Needed 100,000 times a year, this lid closes a small quadcopter's body and stops its four folding arms. Heights are from the ground, x and y from the centre, nose at −y. The lower half meets it at 15.5 mm, with a 1.5 mm high lip set in 1.65 mm, and sends up 1.7 mm screws at (±17.7, −56), (±16.5, 58.3) and through the 4.2 mm hinge posts at (±40.8, ±48), which end at 19.9 mm; the arms' 9.2 mm wide bars reach 22.8 mm, swing 120° from 30° off sideways to lie along the body, and push on past open with 0.64 N m. A 9.6 mm button with a 12 mm flange, and a 3.4 mm wide tail that reaches 5.8 mm rearward from its centre, comes through at (0, 11), a tail trim has six 1.8 mm pegs at (±21.6, 29), (±20.4, 46) and (±8, 60.5), and a camera barrel of 6.1 mm radius, with a fin to 9.3 mm, tilts on 2.5 mm ears, which reach x ±9, at y −51.3, height 13.8 mm, and must stop at level and at 40° down. Propellers pass over at 38 mm.

The lid has to be light yet stop an arm pushed by hand. It is moulded in ABS with a 1.45 mm skin, and its back rises to 32.3 mm, clear of the propellers.

Each arm enters a shoulder with a window on its folding side. On the closed side the wall hooks round the arm's eye, and its end face is the open stop. That face is 5.1 mm from the hinge, so 0.64 N m becomes 126 N along the wall, about 14 MPa where it is thinnest. A 1.5 mm step in the ceiling stops the folded arm. The ceiling, at 22.9 mm, leaves 0.1 mm over the bar.

A 4.2 mm boss continues each hinge post and takes its screw. Two pins keep the camera's ears down; a third, tied to the nose by a 0.9 mm rib, meets the barrel at level and the fin at 40°. The button's hole leaves 0.35 mm all round.

The model, in FreeCAD:

```python
"""Upper shell."""

import math
import FreeCAD as App
import Part
from FreeCAD import Vector

ROTOR_X, ROTOR_Y = 68.5, 64
ARM_ANGLE, ARM_LENGTH = 30, 32                  # off sideways; hinge to rotor
FOLD = 120                                      # the arms then lie along the body, pod to pod
HINGE_X = ROTOR_X - ARM_LENGTH * math.cos(math.radians(ARM_ANGLE))
HINGE_Y = ROTOR_Y - ARM_LENGTH * math.sin(math.radians(ARM_ANGLE))
SKIN = 1.45
DRAFT = 1.5
RIB_DRAFT = 0.7
LEAD_IN = 0.3
SEAM, CREASE, BEVEL = 15.5, 25.3, 32            # joint of the shells; foot and lean of the bevel round the top
BODY = [(0, -64.2, 100), (17.6, -63.3, 2), (26, -52.2, 3), (26.3, -14.2, 2), (22, -8, 2), (22.2, 9, 6), (26.6, 26.5, 6), (22.5, 64.6, 5.5), (0, 66, 150)]
CROWN = ((-70, 28.3, 170), (-1, 32.3, 100), (68, 27.3, 100))        # sections of the back: y, height, radius across
DECK = ((-34, 26.1, 95), (22, 28.2, 95), (78, 23.6, 280))            # and of the lower deck round the tail
TOP, DECK_FROM, BLEND = 33, -7, 2
BUMPER, BUMPER_H = 0.3, 2.8                     # the band along the foot of the nose
SPINE, SPINE_Z, SPINE_LEAN = [(25.4, -25, 0), (14, 49.3, 1.5)], 25, 38
WELL, WELL_FLOOR = [(15.5, 27.5, 0), (18.3, 32, 1), (15.4, 55.7, 3)], 24
SHOULDER = [(4, 5.4, 0.3), (0, 7.1, 0.8), (-25, 9.4, 0)]
SHOULDER_CEILING = 22.9
SHOULDER_EDGE = 23.3
SHOULDER_RIDGE = 25.2
SHOULDER_PITCH = 5
WINDOW_FROM = -14
TRIM_PEGS = [(-21.6, 29), (21.6, 29), (-20.4, 46), (20.4, 46), (-8, 60.5), (8, 60.5)]
PEG_D = 1.8
STAKE_LOW = 23.2
BUTTON_Y = 11
BUTTON_D = 9.6
BUTTON_TAIL = (3.4, 5.8)
BUTTON_SEAT = 29.8
BUTTON_FLANGE = 12
BODY_SCREWS = [(17.7, -56), (16.5, 58.3)]
POST_TOP = 19.9
BOSS_D = 3.8
PILOT_D = 1.35
PILOT_TOP, CHIN_PILOT_TOP = 23.9, 27            # the bosses are cored up to the skin
PIN_D = 4.2
STOP_LEAN = 25                                  # a step in the open arm butts on the end of the shoulder's wall, and presses along it
FOLD_STOP, FOLD_STOP_H = (8.3, 13), 1.5         # a step in the ceiling, along the folded bar
ARM_HALF = 4.6
ARM_DRAFT = 1
CAMERA_AT = (0, -59.2, 10.6)
CAMERA_TILT = 22
CAMERA_D = 12.2
CAMERA_LOWEST = 40                              # it is tipped by hand from level to this
STOP_PIN_D, STOP_FIN = 1.8, (4.6, 1.4, 3.2)     # a pin of the upper shell meets the barrel at level, and a fin on it at the lowest
STOP_RIB, STOP_RIB_CLEAR = 0.9, 0.4             # a rib ties the pin to the nose's wall, and ends above the pin's tip
EAR_D = 2.5
EAR_AT = 8.5
CHEEK_X = 6.2
RING_CORD = 1
CRADLE_IN = CHEEK_X + 0.85 * RING_CORD
EAR_Y = CAMERA_AT[1] + EAR_AT * math.cos(math.radians(CAMERA_TILT))
EAR_Z = CAMERA_AT[2] + EAR_AT * math.sin(math.radians(CAMERA_TILT))
Z_AXIS = Vector(0, 0, 1)
HINGE = App.Placement(Vector(HINGE_X, -HINGE_Y, 0), App.Rotation(Z_AXIS, -ARM_ANGLE))      # front right; the others are its mirror images


def tan(degrees):
    return math.tan(math.radians(degrees))


def pairs(places):
    return [(side * x, y) for x, y in places for side in (-1, 1)]


def both_sides(half):
    return half + [(-x, y, r) for x, y, r in half[::-1] if x]


def outline(corners, z, inset=0.0):
    """A level wire inside an anticlockwise polygon of (x, y, corner radius)."""
    bends = []
    for before, here, after in zip(corners[-1:] + corners, corners, corners[1:] + corners):
        a = Vector(here[0] - before[0], here[1] - before[1], 0).normalize()
        b = Vector(after[0] - here[0], after[1] - here[1], 0).normalize()
        point = Vector(here[0], here[1], z) + Vector(-a.y - b.y, a.x + b.x, 0) * (inset / (1 + a.dot(b)))
        radius = here[2]
        if radius:
            half_turn = a.getAngle(b) / 2
            reach = radius * math.tan(half_turn)
            middle = point + (b - a).normalize() * (radius / math.cos(half_turn) - radius)
            bends.append((point - a * reach, middle, point + b * reach))
        else:
            bends.append((point, None, point))
    edges = []
    for (start, middle, end), following in zip(bends, bends[1:] + bends[:1]):
        if middle is not None:
            edges.append(Part.Arc(start, middle, end).toShape())
        edges.append(Part.LineSegment(end, following[0]).toShape())
    return Part.Wire(edges)


def ruled(*wires):
    return Part.makeLoft(list(wires), True, True)


def prism(corners, z0, z1, draft=0.0, inset=0.0):
    """The outline at z0, narrowing by its draft toward z1."""
    return ruled(outline(corners, z0, inset), outline(corners, z1, inset + abs(z1 - z0) * tan(draft)))


def block(x0, x1, y0, y1, z0, z1, draft=0.0):
    (x0, x1), (y0, y1) = sorted((x0, x1)), sorted((y0, y1))
    return prism([(x0, y0, 0), (x1, y0, 0), (x1, y1, 0), (x0, y1, 0)], z0, z1, draft)


def pin(d, z0, z1, draft=RIB_DRAFT, at=(0, 0)):
    """A boss or core pin of diameter d at z0, narrowing toward z1."""
    height = abs(z1 - z0)
    base, direction = Vector(at[0], at[1], z0), Vector(0, 0, 1 if z1 > z0 else -1)
    if not draft:
        return Part.makeCylinder(d / 2, height, base, direction)
    return Part.makeCone(d / 2, d / 2 - height * tan(draft), height, base, direction)


def lead_in(d, z, inward, at=(0, 0)):
    """The chamfer at the mouth of a hole that runs up (inward = 1) or down (-1) from z."""
    return Part.makeCone(d / 2 + LEAD_IN, d / 2 - LEAD_IN, 2 * LEAD_IN, Vector(at[0], at[1], z), Vector(0, 0, inward))


def four(shape):
    """A feature drawn in the hinge's frame, at all four shoulders."""
    flipped = shape.mirror(Vector(0, 0, 0), Vector(0, 1, 0))
    back_right = App.Placement(Vector(HINGE_X, HINGE_Y, 0), App.Rotation(Z_AXIS, ARM_ANGLE))
    half_turn = App.Placement(Vector(0, 0, 0), App.Rotation(Z_AXIS, 180))
    places = [(shape, HINGE), (flipped, half_turn * back_right), (flipped, back_right), (shape, half_turn * HINGE)]
    return [one.transformed(place.toMatrix()) for one, place in places]


def under(sections, drop=0.0):
    """All that lies under a doubly curved back, lowered by drop."""
    half = 40
    wires = []
    for y, height, radius in sections:
        z, sag = height - drop, half ** 2 / (2 * (radius - drop))
        left, right = Vector(-half, y, z - sag), Vector(half, y, z - sag)
        back = Part.BezierCurve()
        back.setPoles([left, Vector(0, y, z + sag), right])
        rest = Part.makePolygon([right, Vector(half, y, 0), Vector(-half, y, 0), left])
        wires.append(Part.Wire([back.toShape()] + rest.Edges))
    return Part.makeLoft(wires, True, False, False, 8)


def canopy(t=0.0):
    """The body above the seam, t under its skin."""
    body, spine, well = (both_sides(half) for half in (BODY, SPINE, WELL))
    knee, top = CREASE - t * tan(BEVEL / 2), TOP
    lean = t + (knee - SEAM) * tan(DRAFT)
    ridge = prism(spine, WELL_FLOOR - 2, top + 2, SPINE_LEAN, t / math.cos(math.radians(SPINE_LEAN)) - (SPINE_Z - WELL_FLOOR + 2) * tan(SPINE_LEAN))
    hollow = block(-35, 35, DECK_FROM - t, 67.5, CREASE - 5, top + 1)
    hollow = hollow.cut(under(DECK, t))
    hollow = hollow.fuse(prism(well, top + 1, WELL_FLOOR - t, DRAFT, -t - 0.15))
    hollow = hollow.cut(ridge)
    form = ruled(outline(body, SEAM - t, t), outline(body, knee, lean), outline(body, top, lean + (top - knee) * tan(BEVEL)))
    form = form.common(under(CROWN, t))
    if not t:
        back = max(form.Faces, key=lambda face: face.CenterOfMass.z)
        form = form.makeFillet(BLEND, back.Edges)
    return form.cut(hollow)


def shoulder_plan():
    return SHOULDER + [(x, -y, r) for x, y, r in SHOULDER[::-1]]


def shoulder_top():
    """The upper part of a shoulder: bevelled, with a shallow ridge."""
    lean = (SHOULDER_EDGE - SEAM) * tan(DRAFT)
    form = ruled(outline(shoulder_plan(), SEAM), outline(shoulder_plan(), SHOULDER_EDGE, lean), outline(shoulder_plan(), SHOULDER_EDGE + 2.2, lean + 1.5))
    eaves = SHOULDER_RIDGE - 12 * tan(SHOULDER_PITCH)
    gable = [(-12, 0), (12, 0), (12, eaves), (0, SHOULDER_RIDGE), (-12, eaves), (-12, 0)]
    roof = Part.Face(Part.makePolygon([Vector(-30, y, z) for y, z in gable])).extrude(Vector(60, 0, 0))
    return form.common(roof)


def on_stop(y):
    """A point of the face where the open arm meets the shoulder's wall."""
    return SHOULDER[0][0] - (ARM_HALF + y) * tan(STOP_LEAN), y


def shoulder_room():
    """The room in a shoulder, with the window that the arm swings through. The closed side's wall hooks round the eye, and its end stops the open arm."""
    def plan(z, grow):
        corners = [on_stop(-2.4), on_stop(-ARM_HALF - 0.1 - grow), (8, -ARM_HALF - 0.1 - grow), (8, 10.5), (WINDOW_FROM - grow, 10.5), (WINDOW_FROM - grow, 7 + grow),
                   (-24 - grow, 7.9 + grow), (-24 - grow, -7.9 - grow), (-3 + grow, -6 - grow), (grow, -4 - grow)]
        return outline([(*at, 0) for at in corners], z)
    lean = (SHOULDER_CEILING - SEAM + 1) * tan(ARM_DRAFT)
    folded = App.Rotation(Z_AXIS, FOLD)
    near, far = (tuple(folded.multVec(Vector(along, ARM_HALF, 0)))[:2] for along in FOLD_STOP)
    stop = [near, far, (WINDOW_FROM - 0.5, far[1]), (WINDOW_FROM - 0.5, 6.8), (near[0] - 2, near[1] + 0.1)]
    room = ruled(plan(SEAM - 1, lean), plan(SHOULDER_CEILING, 0))
    room = room.fuse(pin(2 * ARM_HALF + 0.3, SHOULDER_CEILING, SEAM - 1, -RIB_DRAFT)).removeSplitter()
    return room.cut(prism([(*at, 0) for at in stop], SHOULDER_CEILING + 0.1, SHOULDER_CEILING - FOLD_STOP_H, ARM_DRAFT))


def button_hole(z, height, grow=0.0):
    width, length = BUTTON_TAIL[0] + 2 * grow, BUTTON_TAIL[1] + grow
    head = Part.makeCylinder(BUTTON_D / 2 + grow, height, Vector(0, BUTTON_Y, z))
    tail = Part.makeBox(width, length, height, Vector(-width / 2, BUTTON_Y, z))
    return head.fuse(tail).removeSplitter()


def screw_wells():
    """Where the screws that close the body go in from below."""
    return pairs([(HINGE_X, -HINGE_Y), (HINGE_X, HINGE_Y)]) + pairs(BODY_SCREWS)


body_core = prism(both_sides(BODY), SEAM - 1, TOP, 0, 0.6)
shoulders = [one.cut(body_core) for one in four(shoulder_top())]

inside = [pin(BOSS_D, POST_TOP, TOP, -RIB_DRAFT, at) for at in pairs(BODY_SCREWS)]
inside += [pin(1.8, EAR_Z + EAR_D / 2 + 0.05, TOP, -RIB_DRAFT, at) for at in pairs([(CRADLE_IN + 1.05, EAR_Y)])]      # these keep the camera in its cradles
fin_tip = App.Rotation(Z_AXIS, CAMERA_LOWEST).multVec(Vector(-STOP_FIN[1] / 2, CAMERA_D / 2 + STOP_FIN[2], 0))
stop_y, stop_low = EAR_Y + fin_tip.x - STOP_PIN_D / 2 - 0.03, EAR_Z + CAMERA_D / 2 - 0.09
inside.append(pin(STOP_PIN_D, stop_low, TOP, -RIB_DRAFT, (0, stop_y)))      # and this ends its tilt both ways
inside.append(block(-STOP_RIB / 2, STOP_RIB / 2, BODY[0][1], stop_y, stop_low + STOP_RIB_CLEAR, TOP, -RIB_DRAFT))
inside.append(pin(BUTTON_FLANGE + 1.6, BUTTON_SEAT, TOP, 0, (0, BUTTON_Y)))
inside = inside[0].fuse(inside[1:]).common(canopy(SKIN / 2))

r = PIN_D / 2
boss = Part.makeCone(r - 0.45, r, 0.7, Vector(0, 0, POST_TOP))
boss = boss.fuse(Part.makeCylinder(r, SHOULDER_CEILING + 0.5 - POST_TOP - 0.7, Vector(0, 0, POST_TOP + 0.7)))

nose = both_sides(BODY[:2] + [(24.5, -54.2, 0), (20, -53, 0)])
bumper = ruled(outline(nose, SEAM, -BUMPER), outline(nose, SEAM + BUMPER_H - 0.7, 0.05 - BUMPER), outline(nose, SEAM + BUMPER_H, 0.3))
shell = canopy().fuse(shoulders + [bumper]).removeSplitter()
shell = shell.cut(canopy(SKIN))
shell = shell.cut(four(shoulder_room()))
shell = shell.fuse([inside] + four(boss))
shell = shell.cut([pin(PILOT_D + 0.05, POST_TOP, CHIN_PILOT_TOP if y == BODY_SCREWS[0][1] else PILOT_TOP, 0.5, (x, y)) for x, y in screw_wells()])
shell = shell.cut([lead_in(PILOT_D, POST_TOP, 1, at) for at in screw_wells()])
shell = shell.cut([pin(PEG_D + 0.15, STAKE_LOW - 0.5, TOP, 0, at) for at in TRIM_PEGS])
shell = shell.cut(button_hole(BUTTON_SEAT - 1, 5, 0.35))

result = shell.removeSplitter()
Part.show(result)
```
